- Marks the home position of a turntable by blocking a slot light sensor as it passes.
- Fixed to the outside of a round column, 200 mm in diameter, by two M3 threads one above the other, 6 mm apart. Datum: the lower thread, at the column's surface.
- The sensor turns with the table. Its slot is 5 mm wide, centred 14 mm out from the surface, open at the bottom at +19 mm and closed at +30 mm. The jaws reach from 7.5 to 20.5 mm out.
- The jaws pass sideways, so only the part in the slot may stand higher than their lower ends.
- No load but a stray touch in cleaning. Dusty, dry room.
- Quantity: 300 a year.

This is a bracket with two bends: a foot on the column, a step outward, and a blade up into the slot. I cut it from 1.5 mm stainless 304, which needs no coating, and tumble the edges.

The blade is centred 14 mm out, leaving 1.75 mm to each jaw. It ends at +24 mm, so it enters the slot by 5 mm and stays 6 mm below its roof. The step's upper face is at +14.5 mm, and the jaws pass 4.5 mm above it.

The foot is 28 mm wide and the blade 12 mm. Both screws lie on the foot's centreline, where a flat plate touches a round column, so tightening them doesn't rock the flag.

The part in CadQuery (millimetres):

```python
"""Waist flag. X runs out from the column's surface, Z up from the foot's lower edge, 4.5 below the lower thread."""

import cadquery as cq

NEAR, FAR = -1, 1  # the flag's two sides, on -Y and +Y
SIDES = (NEAR, FAR)
CLEAR = {2.5: 2.9, 3: 3.4, 4: 4.5, 5: 5.5, 6: 6.6}
COLUMN_D = 200
SENSOR_X = -114
FLAG_T = 1.5
FLAG_W = 28
FLAG_TIP_W = 12
FLAG_RISE = 17.5
FLAG_H = 28.5
FLAG_SCREWS = [(0, 4.5), (0, 10.5)]

FLAG_REACH = -SENSOR_X - COLUMN_D / 2 + FLAG_T / 2

t, x, z = FLAG_T, FLAG_REACH, FLAG_RISE

# The bent strip, seen from the side
flag = (
    cq.Workplane("XZ")
    .moveTo(0, 0)
    .lineTo(t, 0)
    .lineTo(t, z - t)
    .tangentArcPoint((2 * t, z), relative=False)
    .lineTo(x - 2 * t, z)
    .tangentArcPoint((x, z + 2 * t), relative=False)
    .lineTo(x, FLAG_H)
    .lineTo(x - t, FLAG_H)
    .lineTo(x - t, z + 2 * t)
    .tangentArcPoint((x - 2 * t, z + t), relative=False)
    .lineTo(2 * t, z + t)
    .tangentArcPoint((0, z - t), relative=False)
    .close()
    .extrude(FLAG_W / 2, both=True)
)

# Both sides cut back to the narrow tip
tip_sides = (
    cq.Workplane("XY")
    .pushPoints([(3 * x / 4, s * (FLAG_W + FLAG_TIP_W) / 4) for s in SIDES])
    .rect(x / 2, (FLAG_W - FLAG_TIP_W) / 2)
    .extrude(FLAG_H)
)

# Screw holes through the foot
screws = cq.Workplane("YZ").pushPoints(FLAG_SCREWS).circle(CLEAR[3] / 2).extrude(t)

result = flag.cut(tip_sides).cut(screws)
```
